At each end of a rail cart's chassis, a cross member ties the two wheel boxes together behind the 12 mm end plate. The boxes' walls are 1210 mm apart, the end plate is 275 high, and the drive's bracket leaves 95 mm of room inward from the plate. At one end a hinge peg passes through the plate on the centreline, 60 below the chassis top; it carries 119 kN, 22.5 mm outside the plate, and its 24 mm inner spigot needs a second support. At the other end a lamp's cable must leave the space behind the plate, 530 to the right of the centreline, seen from outside that end. The shop needs 40 a year, all alike.

A channel with its toes against the end plate makes a closed box from one sawn length, with no folding. I take 200 x 70 x 8 in S235, cut to 1210. It fits the 95 mm of room with 25 to spare.

The depth of 70 also supports the peg. Web and end plate are 72 mm apart at their middles, so the web takes 119 x 28.5 / 72 = 47 kN. On the 24 mm spigot that is 245 MPa of bearing pressure in the 8 mm web, so the spigot is welded in as well.

The web's hole is 40 above the beam's middle. A 24 mm hole in the lower flange, 530 from the centre, passes the cable at one end and vents the box at the other. Both holes are in every beam, so one pattern serves both ends.

CAD program (build123d, mm):

```python
"""End beam. X points up from the middle of its height; its top, at X = 100, is flush with the chassis top. Z = 0 is the cart's centreline."""

from build123d import *

frame_z1 = 435
box_y = 605
end_beam = (200, 70, 8)  # channel: height, width, wall
prop_z = 375
peg_spigot = (24, 16)  # the peg's body passes the end plate, and this the end beam's web; it is welded to both
cable_hole = 24
beacon_y = 530


def channel(size, long):
    """Channel along Z: its back lies on Y = 0 and its toes point to +Y."""
    w, h, wall = size
    with BuildPart() as section:
        with BuildSketch():
            Rectangle(w, h, align=(Align.CENTER, Align.MIN))
            with Locations((0, wall)):
                Rectangle(w - 2 * wall, h, align=(Align.CENTER, Align.MIN), mode=Mode.SUBTRACT)
        extrude(amount=long / 2, both=True)
    return section.part


peg_seat_x = prop_z - frame_z1 + end_beam[0] / 2

with BuildPart() as beam:
    add(channel(end_beam, 2 * box_y))
    with Locations(Plane.YZ.offset(-end_beam[0] / 2)):  # vents the box, and passes the beacon's cable
        with Locations((end_beam[1] / 2, beacon_y)):
            Hole(cable_hole / 2, 2 * end_beam[2])
    with Locations(Plane.XZ):  # for the prop's peg
        with Locations((peg_seat_x, 0)):
            Hole(peg_spigot[0] / 2)

result = beam.part
```
